- Acts as the shoulder of an 8 mm rod that stands in a clamping block. A nut under the block pulls the rod down, and this piece stops it.
- Datum: the block's top face, on the rod's axis.
- The rod has a cross hole for a pin 3 mm thick and 12 mm long, 9 mm above the datum.
- A steadying arm with a 14.1 mm bore sits round this piece from 18 to 28 mm above the datum. Its M4 lock screw comes in at 23 mm, square to the pin, and must reach the rod.
- Pull from the hand-tightened nut: about 1000 N.
- The rod tries to turn with up to 0.6 N m.
- Indoors, dark finish. Five a year.

A shoulder turned on the rod itself would mean starting from 14 mm bar and cutting most of it away. A separate sleeve pinned to 8 mm bright bar does the same job.

The arm's bore sets the outside at 14 mm, and the rod sets the bore at 8.1 mm. That leaves walls of almost 3 mm. The 1000 N goes through the pin in double shear, about 71 MPa, and bears on about 2 mm of each sleeve wall with some 85 MPa. Free-cutting steel carries that and turns quickly. The cross hole is reamed to 2.98 mm so that the pin presses in.

A 4.1 mm hole at 23 mm lets the arm's lock screw pass through one wall to the rod. The screw's side then stops the sleeve from turning: 0.6 N m at 7 mm radius is 86 N.

The sleeve is 37 mm long, so it stands 9 mm above the arm. Its edges are chamfered 0.5 mm, and it is blackened.

The part in CadQuery (millimetres):

```python
"""Upper sleeve."""

import cadquery as cq

LEAD_IN, PRESS = 0.5, 0.02  # bought pins are pressed into holes that an undersize reamer leaves so much smaller
KNUCKLE_TOP = 29
ROD_HOLE = 8.1
SLEEVE_D = 14
UPPER_SLEEVE_L = 37
SLEEVE_PIN = 9
POST_TOP = 47
ARM_T = 10
LOCK_Z, LOCK_HOLE = POST_TOP + ARM_T / 2, 4.1  # the lock screw passes through the sleeve's wall
PIN_D = 3

sleeve = (
    cq.Workplane("XY")
    .circle(SLEEVE_D / 2)
    .circle(ROD_HOLE / 2)
    .extrude(UPPER_SLEEVE_L)
    .faces("<Z or >Z")
    .edges()
    .chamfer(LEAD_IN)
)

pin_hole = (
    cq.Workplane("XZ", origin=(0, 0, SLEEVE_PIN))
    .circle((PIN_D - PRESS) / 2)
    .extrude(SLEEVE_D, both=True)
)
lock_hole = (
    cq.Workplane("YZ", origin=(0, 0, LOCK_Z - KNUCKLE_TOP))
    .circle(LOCK_HOLE / 2)
    .extrude(-SLEEVE_D)
)

result = sleeve.cut(pin_hole).cut(lock_hole)
```
